- Holds the bearings of a ball screw in a prosthetic leg's drive, and passes the thrust to four spacers above.
- Datum: the plate's upper face and the screw's axis.
- Bearings: a matched pair, 22 across and 14 high together, starting 2 below the face. Push goes up through the outer ring.
- On the shaft above the pair sit a 12 mm ring and a locknut 15 across corners. Both turn.
- From below, a cap 44 across clamps the outer rings. Its spigot enters 1, and four M4 screws on a 33 circle reach 7 into this part.
- Spacers, 10 across, stand on the face at ±21 and ±17. An M5 cap screw runs up through each from below, and its head must not stand out.
- Loads: 4 kN thrust either way, 6 kN clamping.
- Two a year.

The bearings need 17 mm of depth, but only round the middle. So the plate is 62 × 54 and 11 thick, with a boss 44 across and 6 deep under it. That saves mass at the corners.

The bearing bore is 22 and 15 deep, up to a shoulder 2 thick. The pair takes 14 and the cap's spigot the last 1. The shoulder is open to 19, which lets the 12 mm ring turn freely and still leaves 97 mm² under the outer ring. The locknut turns above the plate. Thrust and clamping together, 10 kN, press on it with 103 MPa. 6061-T6 stands that, so a stronger alloy isn't needed.

The M4 threads lie midway between bore and boss edge, with 3.5 of metal on each side. Spacers sit in seats 1 deep, which keep them square to the screw. Below, recesses 5.5 deep hide the cap screws' heads and just clear the boss.

It is milled from plate.

The model, in FreeCAD:

```python
"""Thrust plate."""

import FreeCAD as App
import Part
from FreeCAD import Vector
from math import cos, radians, sin, tan

LEAD_IN, SEAT_PLAY, SEAT_DEPTH, DRILL_POINT = 0.5, 0.1, 1, 140
PITCH = {2.5: 0.45, 3: 0.5, 4: 0.7, 5: 0.8, 6: 1, 8: 1.25}
TAP_DRILL = {2.5: 2.05, 3: 2.5, 4: 3.3, 5: 4.2, 6: 5, 8: 6.8}
CLEARANCE = {2.5: 2.9, 3: 3.4, 4: 4.5, 5: 5.5, 6: 6.6}
PLATE_CORNER = 7
THRUST_PLATE = (62, 54, 11)
THRUST_BOSS = (44, 6)
THRUST_SHOULDER = (19, 2)
END_CAP_PCD = 33
POSTS = (42, 34)
SPACER_D = 10
HEAD_BORE = (9.5, 5.5)
THRUST_BEARING = (8, 22, 7)
UP = Vector(0, 0, 1)
DOWN = Vector(0, 0, -1)


def corners(length, width):
    return [(x * length / 2, y * width / 2) for x, y in ((1, 1), (-1, 1), (-1, -1), (1, -1))]


def circle_of(pcd, count, start=0):
    return [(pcd / 2 * cos(a := radians(start + 360 * k / count)), pcd / 2 * sin(a)) for k in range(count)]


def bore(point, way, d, depth, lead_in=0):
    """Cutters for a bore from a point on a face; way points out of the metal."""
    tools = [Part.makeCylinder(d / 2, depth, point, way * -1)]
    if lead_in:
        tools.append(countersink(point, way, d, d + 2 * lead_in))
    return tools


def countersink(point, way, d, across):
    return Part.makeCone(across / 2, d / 2, (across - d) / 2, point, way * -1)


def drilled(point, way, d, depth):
    tip = Part.makeCone(d / 2, 0, d / 2 / tan(radians(DRILL_POINT / 2)), point - way * depth, way * -1)
    return bore(point, way, d, depth) + [tip]


def drill_depth(size, thread):
    return thread + 3 * PITCH[size]


def tapped(point, way, size, thread):
    return drilled(point, way, TAP_DRILL[size], drill_depth(size, thread)) + bore(point, way, size, thread)


POST_HOLES = corners(*POSTS)
END_CAP_HOLES = circle_of(END_CAP_PCD, 4)
END_CAP_THREAD = 10

length, width, t = THRUST_PLATE
depth = t + THRUST_BOSS[1]

plate = Part.makeBox(length, width, t, Vector(-length / 2, -width / 2, -t))
upright = [e for e in plate.Edges if abs(e.CenterOfMass.z + t / 2) < 1e-6]
plate = plate.makeFillet(PLATE_CORNER, upright)
boss = Part.makeCylinder(THRUST_BOSS[0] / 2, depth, Vector(0, 0, -depth))
plate = plate.fuse(boss).removeSplitter()

tools = bore(Vector(0, 0, 0), UP, THRUST_SHOULDER[0], depth)
tools += bore(Vector(0, 0, -depth), DOWN, THRUST_BEARING[1], depth - THRUST_SHOULDER[1], LEAD_IN)
for x, y in END_CAP_HOLES:
    tools += tapped(Vector(x, y, -depth), DOWN, 4, END_CAP_THREAD)
for x, y in POST_HOLES:
    tools += bore(Vector(x, y, 0), UP, SPACER_D + SEAT_PLAY, SEAT_DEPTH)
    tools += bore(Vector(x, y, -t), DOWN, *HEAD_BORE)
    tools += bore(Vector(x, y, -t), DOWN, CLEARANCE[5], t)

for tool in tools:
    plate = plate.cut(tool)

result = plate.removeSplitter()
Part.show(result)
```
